- Holds the panes of an underwater camera, and their carrier plate on its case.
- Datum: the camera's axis, on the face where the panes end flush with their carrier plate.
- Panes, each on an O-ring that pushes it outward: a round one of 22 mm on the axis, for the lens; two with round ends, 20.3 × 9.3 mm, 16.5 mm above and below it, for LEDs.
- The carrier plate is 42 × 50 mm with 12 mm corners, and lies on an O-ring in the case's face. Four M2.5 screws pass it at x ±15, z ±19.3.
- The camera tilts about an axis 26.5 mm behind the datum, and must stay within a radius of 44 mm.
- Water presses with 1 bar from outside, or air with 0.5 bar from inside.
- Number a year: 150.

Outside water seats the panes by itself, so the bezel only has to hold the O-rings' squeeze and the inner charge. At 0.5 bar the charge gives under 42 × 50 × 0.05 = 105 N, even on the whole carrier plate. The squeeze is more: the four O-rings have about 280 mm of 1.5 mm cord, which pushes back with 1 to 2 N/mm when squeezed by a fifth, so with up to 560 N. Together that is 665 N, or 166 N a screw, and a stainless M2.5 bears over 1000 N. The panes' share is 151 × 2 + 36 = 338 N. Even if all of it pushed midway between the screws, 38.6 mm apart, it would bend the two 10 mm strips beside the lens to 338 × 38.6 / 4 / 20.8 = 157 N/mm², and 6061-T6 yields at 240. An aluminium plate of 2.5 mm does this with four screws. It is milled and anodised, with the carrier plate's outline, so no edge catches dirt.

The lens opening is 19 mm and covers the pane's rim by 1.5 mm. A 1.5 mm chamfer opens it outward, which keeps the edge out of a wide view and lets water run off. The LED openings are 18 × 7 mm and overlap their panes by 1.15 mm. Two millimetres of metal stay between chamfer and LED opening.

The screws are countersunk, so nothing stands out in front. The farthest corner turns at 38 mm from the tilt axis.

The part in CadQuery (millimetres):

```python
"""Bezel. Clamps the three panes on their O-rings, and their carrier plate on the case's; the water presses them the same way.
Its rear face is z = 0, on the datum. Here z points out to the front, and y lies along the brief's z."""

import cadquery as cq

SHELL_X = 21
SHELL_Z = 25
SHELL_R = 12
BEZEL_T = 2.5
BEZEL_SCREWS = [(x, z) for x in (-15, 15) for z in (-19.3, 19.3)]
LENS_WINDOW = 11
LED_Z = 16.5
LED_SLOT = (5.5, 2)
LED_WINDOW = 4.65
CLEAR = {2: 2.4, 2.5: 2.9, 3: 3.4, 4: 4.5, 5: 5.5, 6: 6.6}  # ISO 273 clearance holes
SIDES = (1, -1)

led_r = LED_WINDOW - 1.15

bezel = (
    cq.Workplane("XY")
    .box(2 * SHELL_X, 2 * SHELL_Z, BEZEL_T, centered=(True, True, False))
    .edges("|Z")
    .fillet(SHELL_R)
    .faces(">Z")
    .workplane(origin=(0, 0, BEZEL_T))
    .cskHole(2 * LENS_WINDOW - 3, 2 * LENS_WINDOW, 90)
    .pushPoints([(0, s * LED_Z) for s in SIDES])
    .slot2D(2 * (LED_SLOT[0] + led_r), 2 * led_r)
    .cutThruAll()
    # Holes for ISO 10642 countersunk screws.
    .pushPoints(BEZEL_SCREWS)
    .cskHole(CLEAR[2.5], 2.24 * 2.5, 90)
)

result = bezel
```
